At 40° of steering something solid must stop the loader's frames before the steering cylinder reaches its end. You are designing that stop, one for each side, on the rear frame.

Measure from the hinge axis, x to the side and y rearward. The rear frame's flat bulkhead has its front face at y = 250 and runs out to x = 450. What arrives is the front frame's tongue, a 25 mm thick horizontal plate. At full lock its straight edge lies along the line from (36, 77) to (342, -65). Hinge plates lie 50 mm above and below the tongue's mid-plane.

The cylinder can turn the frames with up to 13 kN m. Expect mud and stones between the faces. Twenty a year.

The contact face should lie flat on the tongue's edge, far enough from the axis to keep the force down. I put it where its mean lever is 200 mm, so 13 kN m becomes 65 kN.

The stop is a laser-cut S355 plate, 25 mm thick like the tongue and at the same height, welded to the bulkhead. Its face is 60 mm long before the 5 mm corner radii, which leave about 52 mm flat. The pressure is 65,000/(52 × 25) = 50 MPa.

The root runs from x = 200 to 400. The force acts square to the face and meets the bulkhead near x = 337, inside that root. The plate therefore works mainly in compression, and its welds see little bending.

The same plate turned over serves the other side.

CAD program (CadQuery, mm):

```python
"""Steering stop. At full lock the lower tongue's edge lies on its face."""

import math
import cadquery as cq

WHEELBASE = 2300
STEER = 40
PLATE, THICK_PLATE = 20, 25
BACK_Y = 860
HINGE_Y = WHEELBASE / 2
HINGE_HALF = 220
HINGE_R = 85
STEER_STOP_FACE, STEER_STOP_ROOT = (170, 230), (200, 400)  # along the lower tongue's edge, and across the bulkhead
FRAME_Y = (1420, 3400)


def on(angle, radius):
    return radius * math.cos(math.radians(angle)), radius * math.sin(math.radians(angle))


def tangent(a, b):
    """The outward direction of the line that leaves circle a and meets circle b, going counter-clockwise."""
    return math.degrees(math.atan2(b[1] - a[1], b[0] - a[0]) - math.acos((a[2] - b[2]) / math.dist(a[:2], b[:2])))


# the tongue's edge, from its nose round the hinge back to its root, turned to full lock
out = tangent((HINGE_HALF, BACK_Y + PLATE - HINGE_Y, 0), (0, 0, HINGE_R)) + STEER
nose = cq.Vector(*on(out, HINGE_R))
face = [(nose + cq.Vector(*on(out - 90, run))).toTuple()[:2] for run in STEER_STOP_FACE]
root = [(x, FRAME_Y[0] - PLATE - HINGE_Y) for x in STEER_STOP_ROOT[::-1]]

result = (
    cq.Workplane("XY")
    .polyline(face + root)
    .close()
    .extrude(THICK_PLATE)
    .edges("|Z and (not >Y)")
    .fillet(5)
)
```
